Each side of a damper's eye has a rubber boot that keeps grit out of the spherical bearing. Its rim lies at the bottom of a recess in the aluminium eye, 30 mm in diameter and 4.5 mm deep, and is 1.5 mm thick when free. This piece must hold the rim squeezed to 1.2 mm without standing out of the recess. The boot's wall starts 26.4 mm across at the rim and narrows outwards to an 18 mm spacer, which tilts 8° each way. There is no load beyond the rubber's push, but salt water and vibration are constant. With four in each damper, 1,600 are needed a year.

A pressed ring needs no screws and no groove. I turn it from 6061 aluminium tube, which expands with the eye as it warms, and anodise it.

Its length sets the squeeze: 4.5 mm of recess less 1.2 mm of rubber makes 3.3 mm, so when the ring is pressed flush the rim is squeezed by 20%. The outside is 30.08 mm, for 0.08 mm of interference, and is knurled to grip. The knurl is rolled before boring, while the wall is still thick. The bore is 27 mm, 0.3 mm clear of the boot's wall all round. A 0.3 mm chamfer leads the ring in, and another eases the bore's outer edge where the boot flexes.

The part in CadQuery (millimetres):

```python
"""Boot ring. Knurled outside."""

import cadquery as cq

PRESS = 0.08
BOOT_D = 30
BOOT_SEAT = 4.5
BOOT_T = 1.2
RING_BORE = 27

length = BOOT_SEAT - BOOT_T
keeper = (
    cq.Workplane("XY")
    .circle((BOOT_D + PRESS) / 2)
    .circle(RING_BORE / 2)
    .extrude(-length)
)
keeper = keeper.faces("<Z").edges(cq.selectors.RadiusNthSelector(-1)).chamfer(0.3)
keeper = keeper.faces(">Z").edges(cq.selectors.RadiusNthSelector(0)).chamfer(0.3)

result = keeper
```
